A sweeper's side brush hangs on an arm that swings up and down about a cantilevered pivot. Design that pivot. If a crash bends it, a dealer must be able to change it.

The datum is the outer face of the frame. The frame there is an 8 mm plate with a 20.2 hole, backed by a 5 mm wall with a 21 hole; its inner side can be reached. The arm turns on two flanged bushes of 20.08 bore and 30 flange diameter. The outer faces of their flanges lie 20.5 and 115.5 from the datum. The arm must not wander more than 1 mm along the pivot.

The worst load is a post caught by the brush: 1.6 kN parallel to the pivot, acting 323 ahead of it and 81 below. Grit and spray are constant. Two per machine, 200 a year.

The knock makes 1.6 kN × √(323² + 81²) mm = 533 Nm of bending. The bushes fix the journal at 20 mm, with a section modulus of 785 mm³, so the stress is 680 MPa. Mild or plain carbon steel would bend. I turn the pin from quenched and tempered 42CrMo4, and zinc plate it. In the 50 mm bar that the collar needs, this steel is sure to hold only about 650 MPa, so a full knock may leave a slight bend.

A 20 mm spigot, 12.5 long, enters the frame and stops 0.5 short of its inner face. An M12 bolt with a large washer then pulls a 48 mm collar hard against the plate, and undoing it frees a bent pin. The M12 hole ends just before the journal begins, so the loaded section is solid.

A 30 mm shoulder ends 20.2 from the datum and the pin ends at 115.8. A washer on an M8 screw there leaves the arm 0.6 of end play.

CAD program (OpenSCAD, mm):

```openscad
// Arm pin. Of tempered steel, it bears 1.6 kN sideways on the brush; it is bolted in, so that a bent one can be changed.
// z runs outward from the spigot's inner end; the datum, the frame's outer face, is at z = 12.5.

$fn = 96;
eps = 0.01;

ARM_PIN = [[0, 0], [9.5, 0], [10, 0.5], [10, 12.5], [24, 12.5], [24, 20.5], [15, 20.5], [15, 32.7], [10, 32.7], [10, 127.3], [9, 128.3], [0, 128.3]];

module turned(profile) {
    rotate_extrude() polygon(profile);
}

// A blind tapped hole that runs down from z = 0: thread, run-out and the drill's point.
module drilled(d, depth, pitch) {
    r = (d - pitch) / 2;
    end = depth + 3 * pitch;
    turned([[0, eps], [d / 2, eps], [d / 2, -depth], [r, -depth], [r, -end], [0, -end - 0.6 * r]]);
}

module tapped_shaft(profile, d, pitch) {
    difference() {
        turned(profile);
        translate([0, 0, profile[len(profile) - 1][1]]) drilled(d, 12 + d, pitch);
    }
}

difference() {
    tapped_shaft(ARM_PIN, 8, 1.25);
    rotate([180, 0, 0]) drilled(12, 24, 1.75);
}
```
